A sealed battery, 151 × 94 × 65 mm and 1.45 kg, lies inside a hood roof at sea on a 3.2 mm plastic floor that slopes 10° along the battery's 94 mm side. This part carries it and stops it sliding along its 151 mm length, with 3 mm foam pads of 16 × 40 mm at both ends squeezed to 2 mm; from the battery's centre, M4 screws come up through the floor at ±32 mm lengthwise and ±61 mm across, a hold-down strap needs M4 threads at ±12 and ±61 mm, and the floor is flat from −74 to +84 mm across. The yearly need is 200.

All the screw points lie outside the battery's 94 mm width, while the end stops lie beyond its 151 mm length. That makes a cross: one arm for the screws and one with a lip bent up at each end. It is laser cut from 2 mm aluminium 5052-H32 and anodised.

The screw arm is 82 × 142 mm and fits the flat floor. It spreads the battery's 14 N over the plastic. It has four 5.4 mm holes for clinch nuts, so the floor screws go in from below with nothing to hold inside, and four 4 mm holes for the strap's clinch studs.

The lips' inner faces are 155 mm apart, which leaves the 2 mm for squeezed foam at each end. They are 76 mm wide and 24 mm high overall, so a 16 mm pad fits on the flat part above the bend.

The part in build123d (millimetres):

```python
"""Battery tray."""

from build123d import *

SHEET_T = 2
BEND_R = 2
CLINCH_D = 5.4
BATTERY = (151, 94, 65)
BATTERY_ARM, BATTERY_LIP_H, BATTERY_LIP_W = (82, 142), 24, 76
STRAP_STUDS = (24, 122)
FLOOR_BOLTS = (64, 122)
STUD_D = 4
SIDE_GAP = 2


def grid(pitch, centre=(0, 0)):
    """The four corners of a hole pattern."""
    return [(centre[0] + i * pitch[0] / 2, centre[1] + j * pitch[1] / 2) for i in (-1, 1) for j in (-1, 1)]


def both_sides(points):
    """A line from its right half."""
    return [(-x, z) for x, z in reversed(points)] + points


HALF_T = SHEET_T / 2
LIP_X = BATTERY[0] / 2 + SIDE_GAP + HALF_T
BATTERY_TRAY_LINE = both_sides([(LIP_X, HALF_T), (LIP_X, BATTERY_LIP_H)])


def bent_section(line, thickness, radius):
    """The section of a sheet whose middle follows line, with its bend radii."""
    points = [Vector(*point) for point in line]
    ways = [(b - a).normalized() for a, b in zip(points, points[1:])]
    turns = list(zip([ways[0], *ways], [*ways, ways[-1]]))
    offsets = [Vector(-a.Y - b.Y, a.X + b.X) * (thickness / 2 / (1 + a.dot(b))) for a, b in turns]
    with BuildSketch() as sketch:
        Polygon(*[point - offset for point, offset in zip(points, offsets)], *[point + offset for point, offset in zip(points, offsets)][::-1], align=None)
        for point, offset, (a, b) in list(zip(points, offsets, turns))[1:-1]:
            inward = offset if a.cross(b).Z > 0 else -offset
            fillet(sketch.vertices().sort_by_distance(point - inward)[0], radius + thickness)
            fillet(sketch.vertices().sort_by_distance(point + inward)[0], radius)
    return sketch.sketch


def bent_strip(line, y0, y1, thickness=SHEET_T, radius=BEND_R):
    """That section, drawn in X and Z, from y0 to y1."""
    with BuildPart() as part:
        extrude(Plane.XZ.offset(-y0) * bent_section(line, thickness, radius), y1 - y0, dir=(0, 1, 0))
    return part.part


with BuildPart() as part:
    add(bent_strip(BATTERY_TRAY_LINE, -BATTERY_LIP_W / 2, BATTERY_LIP_W / 2))
    with BuildSketch():
        RectangleRounded(*BATTERY_ARM, BEND_R)
    extrude(amount=SHEET_T)
    with Locations(*grid(FLOOR_BOLTS)):
        Hole(CLINCH_D / 2)
    with Locations(*grid(STRAP_STUDS)):
        Hole(STUD_D / 2)

result = part.part
```
